A spraying drone's arms fold at a hinge, and this is the fixed half. Datum: x outward along the arm's axis, pivot at x 0, y 10, parallel to z, mm.

- Bears on a 4 mm plastic wall at x −24. Four M5 at y ±17.5, z ±20.5, driven from outside, each in a 10 mm hollow dowel that stands 2 proud of the wall.
- Leads enter through a 16 mm hole on the axis.
- The moving half has an eye 17 in diameter that needs 53 between faces, and a 30.9 stem on the axis. It swings out toward +y, to a stop at 111°.
- Pivot: 8 mm screw in flanged bushes, 10 outside, with flanges 15 across. One bush has its flange outside its cheek. The other has it inside, against the eye, and a pair of disc springs 16 across presses on its outer end. Either cheek may get the springs, depending on the arm.
- A lock sleeve wedges on a cone, 3° a side, 45.5 in diameter at x 53.
- Load: 150 N along ±z at x 628, or along −y at x 460.
- Spray and dust. 12,000 a year.

At 12,000 a year a box with ribs and a cone calls for die casting, in A380. Only what must fit is cut: the back face and its holes, cone and bore, the lands for the eye, and the pivot's holes and recesses.

The load makes 150 × 0.652 = 98 N·m at the back face. The root is a box open toward +y, with a 7 mm back wall. Its cheeks are 8 mm thick from the back to past the pivot and thin to 4.5 mm beyond it. Recesses 16.5 mm across, alike on both cheeks, take a bush's flange on one and the disc springs on the other, and leave 5.5 mm at the pivot. The inner back corners are the weak spot: I estimate 105 MPa against 160 yield, to be tested.

The nose is a C, bored 31 mm, so the stem swings in from the side and the sleeve then closes round both. The screws go in through the open side, and a key reaches them through 5.5 mm holes in the front wall. A rib behind the pivot stops the fold.

CAD program (FreeCAD, mm):

```python
"""Arm root."""

import math

import FreeCAD as App
import Part
from FreeCAD import Vector

SIDES = (1, -1)
DOWN = (0, 0, -1)
ROOT_BACK, ROOT_FRONT, ROOT_SHUT, ROOT_OPEN, ROOT_HALF = -24, 38, -27, 24, 34
ROOT_ROOM = (-17, -26, 32, 26)  # x0, z0, x1, z1
CHEEK_STEP = (12, 18, 3.5)  # the cheeks are thick from the back wall to past the pivot, where they bear the thrust, and thin out between these stations by this much
ROOT_BOLTS, DRIVER_WAY = [(a * 17.5, b * 20.5) for a in SIDES for b in SIDES], 5.5  # M5, driven through holes in the root's front wall
DOWEL_SEAT = (10.1, 2)
ROOT_STOP = -11
CABLE_WAY = 16
STOCK = 0.6
PIVOT_OFFSET = 10
CHEEK_LAND = 26.5
LAND_CUTTER = 10
CHEEK_SEAT = (16.5, 32)  # diameter and floor of the recess round each end of the pivot
CHEEK_BUSH = (10, 8, 15, 1)
NOSE_END, NOSE_D, NOSE_TAPER, NOSE_BORE = 53, 45.5, 3, 31  # the cone that the sleeve wedges onto
EYE_D = 17


def tan(angle):
    return math.tan(math.radians(angle))


def box(x0, y0, x1, y1):
    return [(x0, y0), (x1, y0), (x1, y1), (x0, y1)]


def inset(outline, by):
    """The outline, drawn counterclockwise, with every side moved inward."""
    corners = [Vector(x, y, 0) for x, y in outline]
    sides = [(b - a).normalize() for a, b in zip(corners, corners[1:] + corners[:1])]
    normals = [Vector(-s.y, s.x, 0) for s in sides]
    moved = [p + (m + n) * (by / (1 + m.dot(n))) for p, m, n in zip(corners, normals[-1:] + normals, normals)]
    return [(p.x, p.y) for p in moved]


def ring(outline, y, r=0, by=0):
    """The outline at y, drawn in (x, z), with its corners rounded by r and then every side moved inward."""
    points = [Vector(x, y, z) for x, z in inset(outline, by)]
    if not r:
        return Part.makePolygon(points + points[:1])
    arcs = []
    for a, p, b in zip(points[-1:] + points, points, points[1:] + points[:1]):
        u, v = (a - p).normalize(), (b - p).normalize()
        half = u.getAngle(v) / 2
        radius = r - by if u.cross(v).y > 0 else r + by  # inner corners grow as the sides move inward
        reach = radius / math.tan(half)
        middle = p + (u + v).normalize() * (radius / math.sin(half) - radius)
        arcs.append((p + u * reach, middle, p + v * reach))
    edges = []
    for arc, after in zip(arcs, arcs[1:] + arcs[:1]):
        edges.append(Part.Arc(*arc).toShape())
        edges.append(Part.LineSegment(arc[2], after[0]).toShape())
    return Part.Wire(edges)


def prism(outline, y, depth, draft, r=0):
    """An outline extruded from the plane at y, toward -y; draft narrows it as it goes."""
    return Part.makeLoft([ring(outline, y, r), ring(outline, y - depth, r, abs(depth) * tan(draft))], True, True)


def rod(at, way, d, length):
    """A cylinder from a point along a direction."""
    return Part.makeCylinder(d / 2, length, Vector(*at), Vector(*way))


def turned(profile):
    """Revolves a profile of (diameter, height) about the x axis."""
    points = [Vector(h, d / 2, 0) for d, h in profile]
    return Part.Face(Part.makePolygon(points + points[:1])).revolve(Vector(0, 0, 0), Vector(1, 0, 0), 360)


def nose_diameter(x):
    return NOSE_D + 2 * (NOSE_END - x) * tan(NOSE_TAPER)


def root_casting():
    (back, _, front, half), (thick_end, thin_start, step) = ROOT_ROOM, CHEEK_STEP
    cheek = [(back, half), (thick_end, half), (thin_start, half + step), (front, half + step)]
    room = [*((x, -z) for x, z in cheek), *reversed(cheek)]

    outline = box(ROOT_BACK - STOCK, -ROOT_HALF, ROOT_FRONT, ROOT_HALF)
    root = prism(outline, 0, -ROOT_SHUT, 0.5, r=3.5)
    root = root.fuse(prism(outline, 0, -ROOT_OPEN, 0.5, r=3.5)).removeSplitter()

    corner = [(ROOT_FRONT - 7, ROOT_SHUT - 1), (ROOT_FRONT + 1, ROOT_SHUT - 1), (ROOT_FRONT + 1, ROOT_SHUT + 7)]
    points = [Vector(x, y, -40) for x, y in corner]
    root = root.cut(Part.Face(Part.makePolygon(points + points[:1])).extrude(Vector(0, 0, 80)))

    d = nose_diameter(ROOT_FRONT) + STOCK
    nose = turned([(0, ROOT_FRONT - 2), (d, ROOT_FRONT - 2), (d, NOSE_END + STOCK), (0, NOSE_END + STOCK + 1)])
    nose = nose.cut(Part.makeBox(40, 40, 80, Vector(ROOT_FRONT - 10, PIVOT_OFFSET, -40)))
    root = root.fuse(nose).removeSplitter()

    root = root.cut(prism(inset(room, -0.3), ROOT_OPEN, ROOT_OPEN - ROOT_SHUT - 4.5, 0.75, r=1.5))
    stop = box(ROOT_ROOM[0] - 2, -2.5, ROOT_STOP + 0.6, 2.5)
    root = root.fuse(prism(stop, ROOT_SHUT + 3, ROOT_SHUT + 3 - ROOT_OPEN, 0.75)).removeSplitter()

    flare = NOSE_BORE / 2 + 0.1
    mouth = [(0, -flare), (30, -flare - 0.8), (30, flare + 0.8), (0, flare)]
    points = [Vector(ROOT_ROOM[2] - 2, y, z) for y, z in mouth]
    return root.cut(Part.Face(Part.makePolygon(points + points[:1])).extrude(Vector(30, 0, 0)))


# Holes, each given as (mouth, direction, diameter, depth)
ROOT_PIVOT = ((0, PIVOT_OFFSET, ROOT_HALF), DOWN, CHEEK_BUSH[0], 2 * ROOT_HALF)
ROOT_HOLES = [((ROOT_BACK, 0, 0), (1, 0, 0), CABLE_WAY, 16),
              *(((ROOT_BACK, y, z), (1, 0, 0), d, deep) for y, z in ROOT_BOLTS for d, deep in ((DRIVER_WAY, ROOT_FRONT - ROOT_BACK), DOWEL_SEAT))]


def make_arm_root():
    start = ROOT_FRONT + 0.5
    root = root_casting()
    root = root.cut(Part.makeBox(10, 100, 100, Vector(ROOT_BACK - 10, -50, -50)))
    root = root.cut(turned([(nose_diameter(start), start), (nose_diameter(NOSE_END - 0.5), NOSE_END - 0.5), (NOSE_D - 1, NOSE_END), (NOSE_BORE + 1, NOSE_END), (NOSE_BORE, NOSE_END - 0.5),
                            (NOSE_BORE, ROOT_ROOM[2] - 1), (0, ROOT_ROOM[2] - 1), (0, 60), (60, 60), (60, start)]))

    x, r = EYE_D / 2, LAND_CUTTER / 2
    for s in SIDES:
        z = s * (CHEEK_LAND - r)
        a, b = Vector(-x, ROOT_OPEN, z - r), Vector(x, ROOT_OPEN, z - r)
        c, d = Vector(x, ROOT_OPEN, z + r), Vector(-x, ROOT_OPEN, z + r)
        slot = Part.Wire([
            Part.LineSegment(a, b).toShape(),
            Part.Arc(b, Vector(x + r, ROOT_OPEN, z), c).toShape(),
            Part.LineSegment(c, d).toShape(),
            Part.Arc(d, Vector(-x - r, ROOT_OPEN, z), a).toShape(),
        ])
        root = root.cut(Part.Face(slot).extrude(Vector(0, -ROOT_OPEN, 0)))

    seats = [((0, PIVOT_OFFSET, s * CHEEK_SEAT[1]), (0, 0, s), CHEEK_SEAT[0], ROOT_HALF) for s in SIDES]
    for hole in [ROOT_PIVOT, *ROOT_HOLES, *seats]:
        root = root.cut(rod(*hole))
    return root.removeSplitter()


result = make_arm_root()
Part.show(result)
```
